Under a 15 mm aluminium deck hangs a 16 mm bore air cylinder that drives a tube pusher, and this part carries it by its M10 x 1 nose thread, 8 mm long, with the axis level and 27 mm below the deck's underside. A 12 mm wide driving arm runs to and fro right through the part's place, on the cylinder's centreline, between 2 and 11 mm below the deck, and the deck has a 16 mm wide slot along the same line. The cylinder pushes with 100 N at 0.5 MPa, with shocks at the stroke's ends; eight parts a year are needed, two for each machine.

Because the arm runs between deck and cylinder, the part becomes a U that reaches round it. It is milled from 6061-T6, 46 mm wide and 10 mm thick.

The opening is 16 mm wide and 15 mm deep, which leaves 2 mm on each side of the arm and 4 mm under it. Two 15 mm legs stand against the deck beside its slot. Each has an M4 thread in its end, 16 mm from the centre, for a screw from above.

The M10 x 1 thread goes right through the 10 mm thickness, so that the whole 8 mm nose engages. It keeps 7 mm of metal above and below.

Without these three threads the part could neither hold the cylinder nor be screwed to the deck. So the program cuts the M10 x 1 on the centreline, 27 mm below the legs' ends, and the two M4, 7 mm deep, midway in the 10 mm thickness. It draws each thread as a plain hole of the thread's outside diameter; the drills before the taps are 9 mm and 3.3 mm.

The cylinder's push bends the legs: 100 N x 27 mm = 2.7 N m. Through the screw holes that gives about 5.5 MPa, so 10 mm is ample. The legs' edges lie 5 mm from the screws, so each M4 takes 2,700 / (2 x 5) = 270 N, well below its preload.

The part in OpenSCAD (millimetres):

```openscad
// Cylinder bridge. z = 0 is the deck's top face, so the legs' ends stand at z = -15; y runs along the cylinder, whose nose enters at y = -20.

$fn = 96;

PLATE_T = 15;  // the deck's thickness
DOG_T = 12;
PEN_Z = -42;
PEN_NOSE = -20;

gap = DOG_T / 2 + 2;
under = -PLATE_T - 15;
bridge_t = 10;
eps = 0.02;

// An upright outline, centred on x = 0, with its two lower corners rounded.
module round_bottom(half_w, bottom, top, r) {
    hull() {
        for (x = [-half_w + r, half_w - r])
            translate([x, bottom + r]) circle(r);
        translate([-half_w, bottom + r]) square([2 * half_w, top - bottom - r]);
    }
}

// Extrudes an outline in x and z.
module along_y(y0, y1) {
    translate([0, y1, 0]) rotate([90, 0, 0]) linear_extrude(y1 - y0) children();
}

// A blind thread, down from the origin, with the pilot that the drill leaves under it.
module blind_tap(d, depth, pitch) {
    translate([0, 0, -depth]) cylinder(d = d, h = depth + eps);
    pilot_depth = depth + 2 * pitch;
    translate([0, 0, -pilot_depth]) cylinder(d = d - pitch, h = pilot_depth + eps);
}

difference() {
    along_y(PEN_NOSE - bridge_t, PEN_NOSE)
        difference() {
            round_bottom(23, PEN_Z - 12, -PLATE_T, 5);
            round_bottom(gap, under, -PLATE_T + eps, 3.5);
        }

    // threads are drawn at their outside diameter
    // M10 x 1 for the cylinder's nose
    along_y(PEN_NOSE - bridge_t - eps, PEN_NOSE + eps)
        translate([0, PEN_Z]) circle(d = 10);

    // M4 for the screws through the deck
    for (x = [-16, 16])
        translate([x, PEN_NOSE - 5, -PLATE_T]) blind_tap(4, 7, 0.7);
}
```
